Drinks sometimes spill onto the lid of this robot, and a laser scanner stands in the middle of it over a 16 mm cable hole. Keep the liquid out of that hole. The scanner's base is flat and 77 mm in diameter. Three bosses on the lid hold it exactly 1.5 mm above the flat surface; they are 6.5 mm across and centred 28 mm from the scanner's axis. The screws pull the base down onto these bosses, so your part must not lift it or tilt it. The scanner is removed only for repair. Indoor temperatures, one needed per robot, 1,000 a year.

The gap is flat and even, so a flat ring closes it. Closed-cell foam is soft enough not to tilt the scanner and does not soak up a drink. It is cut on a steel-rule die, which is cheap for a plain outline.

The ring is 2 mm thick in a 1.5 mm gap: squeezed by a quarter, enough to seal, while the bosses still set the height. The inside diameter is 65 mm. The bosses reach out to 28 + 3.25 = 31.25 mm from the axis and the ring starts at 32.5 mm, so both screws and cable hole lie on the dry side. The outside diameter is 76 mm, which keeps the foam 0.5 mm under the edge of the base. That leaves a band 5.5 mm wide, easy to handle and to stick down.

The model, in build123d:

```python
"""Scanner seal."""

from functools import cache
from build123d import *

SCANNER_SEAL = (76, 65, 2)
CUT = Mode.SUBTRACT


def rod(d, a, b, at=((0, 0),), along="z", mode=Mode.ADD):
    """Cylinders from a to b along an axis; at gives the two other coordinates, in x, y, z order."""
    m = (a + b) / 2
    with Locations(*[{"z": (u, v, m), "y": (u, m, v), "x": (m, u, v)}[along] for u, v in at]):
        Cylinder(d / 2, abs(b - a), rotation={"z": (0, 0, 0), "y": (90, 0, 0), "x": (0, 90, 0)}[along], mode=mode)


def bore(d, a, b, at=((0, 0),), along="z"):
    rod(d, a, b, at, along, CUT)


@cache
def make_scanner_seal():
    """Closed-cell foam."""
    outer, inner, t = SCANNER_SEAL
    with BuildPart() as p:
        rod(outer, 0, t)
        bore(inner, 0, t)
    return p.part


result = make_scanner_seal()
```
